Design the sheet for a servo motor's stator core. The finished stack is 28 mm long and takes 56 sheets, or 1,120,000 a year.

It has twelve teeth, each with its own coil of 96 turns of 0.45 mm wire, round an eight-pole rotor 24.4 mm across that turns at 3000 r/min. Our winder is a flyer: its arm must circle each tooth freely.

From the motor's axis: the aluminium frame has a 54 H6 bore and is slipped on hot. It must still grip at 80 °C, when it has outgrown the core by 0.036 mm. A groove in it, 3 mm wide and reaching radius 28.4, faces the middle of one tooth. A moulded cap sits on each end of every tooth, with a 1.4 mm peg at radius 25.4 on the tooth's centreline. Peak torque is 1.9 Nm.

The flux alternates at 3000 / 60 × 4 = 200 Hz, so I use 0.5 mm M400-50A with bonding varnish. Over a million sheets a year pay for a carbide progressive die.

A closed ring would shut the flyer out, because the slots open only 2 mm at the 25 mm bore. So the twelve teeth are separate, joined by eleven webs 0.5 mm thick at the rim. Lanced joints run between the teeth, and 0.8 mm holes end them and shape the webs. The twelfth joint is open right through. The bonded stack bends open for winding, then closes, and the frame presses the joints shut.

The outside is 54.08 mm, held between 54.06 and 54.14, so even the smallest core stays tight in the largest bore at 80 °C. A 2.7 mm tab on one tooth enters the groove and stops rotation if the grip fails. The two radii at its foot are only 0.1 mm, which keeps the foot within 2.9 mm. At 0.4 mm, like the tab's outer corners, they would spread it to 3.45 mm at the rim and foul the groove's edges: there the steel would stand 0.11 mm beyond the bore, against 0.04 mm of grip elsewhere. Teeth are 3.7 mm wide, and each has a 1.5 mm hole for the cap's peg.

The part in CadQuery (millimetres):

```python
"""Lamination. Twelve teeth linked by thin webs. The bonded stack is bent open at them, wound, and closed again; the frame presses the joints shut."""

import math
import cadquery as cq

CORE_D = 54
CORE_GRIP = 0.08
BORE_D = 25
SHEET_T = 0.5
TEETH, TOOTH_W, SLOT_FROM, SLOT_TO, SLOT_GAP, SLOT_R = 12, 3.7, 13.4, 23.7, 2, 0.3
TOOTH_ANGLE = 360 / TEETH
JOINT_W, HINGE_D, HINGE_T = 0.02, 0.8, 0.5  # the lanced joints between the teeth, and the webs that link them
JOINT_ANGLES = [(k + 0.5) * TOOTH_ANGLE for k in range(TEETH)]  # the first has no web: the chain's two ends meet there
HINGE_R = (CORE_D + CORE_GRIP - HINGE_D) / 2 - HINGE_T
TAB_ANGLE = 90
TAB_W = 2.7
TAB_H = 1.1
TAB_R = 0.4
TAB_FOOT_R = 0.1  # small, so that the tab's foot clears the groove's edges
COIL_GAP = 0.3
PEG_R = 25.4
PEG_HOLE = 1.5


def polar(radius, angle):
    return radius * math.cos(math.radians(angle)), radius * math.sin(math.radians(angle))


def circle_of(radius, angles):
    return [polar(radius, angle) for angle in angles]


def core_tab(play=0):
    """The tab on the back of one tooth, or with play its groove; from the axis outward along X."""
    return (
        cq.Workplane("XY")
        .rect(CORE_D / 2 + TAB_H + play, TAB_W + play, centered=(False, True))
        .extrude(SHEET_T)
        .edges("|Z")
        .fillet(TAB_R)
    )


def coil_side(inset=0, gap=COIL_GAP):
    """The room beside the tooth that lies along X: its corners at the tip, at the root, and on the slot's middle."""
    cos, sin = polar(1, TOOTH_ANGLE / 2)
    flank, near, far, clear = TOOTH_W / 2 + inset, SLOT_FROM + inset, SLOT_TO - inset, gap / 2 + inset
    return [(near, flank), ((far - flank * sin) / cos, flank), (far * cos + clear * sin, far * sin - clear * cos), (near, (near * sin - clear) / cos)]


def slot_corners():
    """One slot, centred on X, between the tips, flanks and backs of two teeth."""
    cos, sin = polar(1, TOOTH_ANGLE / 2)
    edge = [(u * cos + v * sin, v * cos - u * sin) for u, v in coil_side()[:2]]
    return [(SLOT_FROM / cos, 0), *edge, *[(x, -y) for x, y in reversed(edge)]]


def slots(corner=0):
    slot = cq.Workplane("XY").polyline(slot_corners()).close().extrude(SHEET_T)
    if corner:
        slot = slot.edges("|Z").fillet(corner)
    gap = cq.Workplane("XY").moveTo(BORE_D / 2, 0).rect(2 * SLOT_GAP, SLOT_GAP).extrude(SHEET_T)
    slot = slot.union(gap).val()
    return (
        cq.Workplane("XY")
        .polarArray(0, TOOTH_ANGLE / 2, 360, TEETH)
        .eachpoint(lambda loc: slot.moved(loc))
    )


def core_outline():
    radius = (CORE_D + CORE_GRIP) / 2
    return (
        cq.Workplane("XY")
        .circle(radius)
        .extrude(SHEET_T)
        .union(core_tab().rotate((0, 0, 0), (0, 0, 1), TAB_ANGLE))
        .edges("|Z")
        .filter(lambda e: abs(math.hypot(e.Center().x, e.Center().y) - radius) < 1e-4 and e.Center().y > 1)
        .fillet(TAB_FOOT_R)
    )


bore = cq.Workplane("XY").circle(BORE_D / 2).extrude(SHEET_T)

part = core_outline().cut(bore).cut(slots(SLOT_R))

# peg holes
part = part.cut(cq.Workplane("XY").polarArray(PEG_R, 0, 360, TEETH).circle(PEG_HOLE / 2).extrude(SHEET_T))

# joints, from the slots out to the hinges
part = part.cut(
    cq.Workplane("XY")
    .polarArray(SLOT_FROM, JOINT_ANGLES[0], 360, TEETH)
    .rect(HINGE_R - SLOT_FROM, JOINT_W, centered=(False, True))
    .extrude(SHEET_T)
)

# hinges, and the open end of the chain
part = part.cut(
    cq.Workplane("XY").pushPoints(circle_of(HINGE_R, JOINT_ANGLES[1:])).circle(HINGE_D / 2).extrude(SHEET_T)
)
part = part.cut(
    cq.Workplane("XY")
    .pushPoints([polar(HINGE_R + HINGE_D, JOINT_ANGLES[0])])
    .slot2D(3 * HINGE_D, HINGE_D, JOINT_ANGLES[0])
    .extrude(SHEET_T)
)

result = part
```
